Rear cover of a servo motor, over the encoder; IP67, oil and coolant outside, about 100 °C inside, 20,000 a year. It also carries the encoder's receptacle, which points up.

Datum is the motor's rear face, 81.4 mm across. A pilot of 61.4 mm stands 3.7 mm out of it, and four M3 threads lie on a 73.5 circle at 45°. The encoder is 54 mm across, its plug ends 21.5 mm behind the face, and its wires need a loop behind it so the cover can be pulled off. You have 50 mm behind the face.

The receptacle has a 21.6 mm square flange, a tail of 15 mm diameter and 6 long, wire cups reaching 9 mm down, and four 2.5 mm tapping screws on a 16.6 square. It stands 8.8 mm above its seat and must end within 65 mm of the shaft's axis.

Glass-filled nylon stands the heat and oil, and moulding gives the cup, the receptacle's tower and the seal seats in one piece. The mould opens along the shaft, with one slide for the tower.

The cup is 37.2 mm long with 2.5 mm walls, which leaves about 13 mm behind the plug for the loop. Its flange is 80 mm across and fits over the pilot with 0.14 to 0.18 mm of play a side. A rebate round the pilot squeezes a 1.5 mm O-ring to 1.2. The four screws lie outside it, so no hole passes the seal.

The tower is 22 × 23 mm, flush with the cap's end. Its top is 47.2 mm above the axis, so the receptacle ends at 56. A 15.4 mm hole takes the tail and wires, and a rebate 1.15 deep holds another O-ring. Four tapered pilot holes, about 2 mm across, take the tapping screws outside that ring.

The part in CadQuery (millimetres):

```python
"""Encoder cap. The shaft's axis is z, which runs rearward, with the motor's rear face at z = 100.3 (STEP_FACE); y is up."""

import math
import cadquery as cq

STEP_FACE = 100.3
PILOT_D = 61.4
GROOVE_W, GROOVE_DEPTH = 2.1, 1.2
FACE_GROOVE = 1.15  # depth of the O-ring's rebate under the receptacle
M3_HOLE = 3.4
CAP_FLANGE_D, CAP_FLANGE_FACE = 80, 110.3
CAP_ROOT_D, CAP_END_D, CAP_END, CAP_ROUND = 63.2, 60.6, 137.5, 2.5
CAP_WALL, SKIRT_WALL = 2.5, 2
GATE_D = 2
CAP_PCD = 73.5
TOWER_W, TOWER_L, TOWER_TOP, TOWER_ROUND = 22, 23, 47.2, 1.5
TOWER_Z = CAP_END - TOWER_L / 2
TOWER_BORE, TOWER_CORES = 15.4, 17  # the way for the harness, and the depth of the screws' holes
SIGNAL_HOLES = 16.6
SIGNAL_TAIL_D = 15


def polar(radius, angle):
    return radius * math.cos(math.radians(angle)), radius * math.sin(math.radians(angle))


def circle_of(pcd, count, first):
    return [polar(pcd / 2, first + 360 * k / count) for k in range(count)]


def square_of(side):
    return [(a * side / 2, b * side / 2) for a, b in ((1, 1), (-1, 1), (-1, -1), (1, -1))]


def outline(points):
    """A sketch through corners (x, y), or (x, y, radius) where they are rounded."""
    corners = [p[:2] for p in points]
    sketch = cq.Sketch().polygon(corners + corners[:1])
    for x, y, radius in (p for p in points if len(p) == 3):
        sketch = sketch.reset().vertices(cq.selectors.NearestToPointSelector((x, y, 0))).fillet(radius)
    return sketch.reset()


def turned(points):
    """A solid turned from half a section through the axis, with corners (radius, z)."""
    return cq.Workplane("XZ").placeSketch(outline(points)).revolve(360, (0, 0, 0), (0, 1, 0))


def cones(plane, points, start, end, height):
    """Cones at points of a plane, with radius start on the plane; a negative height goes below it."""
    direction = cq.Vector(0, 0, math.copysign(1, height))
    cone = cq.Solid.makeCone(start, end, abs(height), cq.Vector(0, 0, 0), direction)
    return cq.Workplane(plane).pushPoints(points).eachpoint(lambda loc: cone.moved(loc), True)


def level(z):
    return cq.Plane((0, 0, z), (1, 0, 0), (0, 0, 1))


CAP_SCREWS = circle_of(CAP_PCD, 4, 45)
TOWER_PLANE = cq.Plane((0, TOWER_TOP, TOWER_Z), (1, 0, 0), (0, 1, 0))


def cap_skin():
    """The outside of the cap: flange, cup and tower."""
    flange, root, end = CAP_FLANGE_D / 2, CAP_ROOT_D / 2, CAP_END_D / 2
    skin = turned([
        (0, STEP_FACE),
        (flange + 0.15, STEP_FACE),
        (flange - 0.1, CAP_FLANGE_FACE, 0.6),
        (root, CAP_FLANGE_FACE + 0.15, 1.2),
        (end, CAP_END, CAP_ROUND),
        (0, CAP_END),
    ])
    drop, spread = TOWER_TOP - end + 5, 0.3
    top = cq.Sketch().rect(TOWER_W, TOWER_L).vertices().fillet(TOWER_ROUND).reset()
    foot = cq.Sketch().rect(TOWER_W + 2 * spread, TOWER_L + spread).vertices().fillet(TOWER_ROUND).reset()
    tower = (
        cq.Workplane(TOWER_PLANE)
        .placeSketch(top, foot.moved(cq.Location(cq.Vector(0, spread / 2, -drop))))
        .loft(ruled=True)
    )
    return skin.union(tower)


def cap_room():
    """What the mould's core forms: the cup, the pocket in the flange and the O-ring's rebate.."""
    flange, root, end, ring = CAP_FLANGE_D / 2, CAP_ROOT_D / 2, CAP_END_D / 2, PILOT_D / 2 + GROOVE_W
    pilot, land = PILOT_D / 2 + 0.15, ring + 1.2
    pocket = turned([
        (land, STEP_FACE),
        (flange - SKIRT_WALL + 0.2, STEP_FACE),
        (flange - SKIRT_WALL, CAP_FLANGE_FACE - CAP_WALL, 0.6),
        (land + 0.2, CAP_FLANGE_FACE - CAP_WALL, 0.6),
    ]).cut(cones(level(STEP_FACE), CAP_SCREWS, 3.1, 3.3, CAP_FLANGE_FACE - STEP_FACE))
    rebate = cones(level(STEP_FACE), [(0, 0)], ring, ring - 0.03, GROOVE_DEPTH)
    cup = turned([
        (0, STEP_FACE),
        (pilot + 0.05, STEP_FACE),
        (pilot - 0.05, CAP_FLANGE_FACE - CAP_WALL - 1.5, 1),
        (root - CAP_WALL, CAP_FLANGE_FACE - CAP_WALL, 1),
        (end - CAP_WALL, CAP_END - CAP_WALL, 1),
        (0, CAP_END - CAP_WALL),
    ])
    return cup.union(rebate).union(pocket)


def tower_room():
    """What the mould's slide forms: the way for the harness, the O-ring's rebate and the screws' pilot holes.."""
    ring = SIGNAL_TAIL_D / 2 + GROOVE_W
    depth = TOWER_TOP + 5 - CAP_END_D / 2
    bore = TOWER_BORE / 2
    return (
        cones(TOWER_PLANE, [(0, 0)], bore, bore - depth * math.tan(math.radians(0.6)), -depth)
        .union(cones(TOWER_PLANE, [(0, 0)], ring, ring - 0.03, -FACE_GROOVE))
        .union(cones(TOWER_PLANE, square_of(SIGNAL_HOLES), 1.05, 0.9, -TOWER_CORES))
    )


def cap_screw_cores():
    return cones(level(STEP_FACE), CAP_SCREWS, M3_HOLE / 2 + 0.1, M3_HOLE / 2 - 0.05, CAP_FLANGE_FACE - STEP_FACE)


cap = (
    cap_skin()
    .cut(cap_room())
    .cut(tower_room())
    .cut(cap_screw_cores())
    .cut(cones(level(CAP_FLANGE_FACE), CAP_SCREWS, 2.85, 2.9, 1))  # flat seats for the heads
    # dimple round the gate
    .cut(cones(level(CAP_END), [(0, 0)], 1.9, 1.5, -0.4))
    .union(cones(level(CAP_END), [(0, 0)], GATE_D / 2, GATE_D / 2 + 0.1, -0.4))
)

result = cap
```
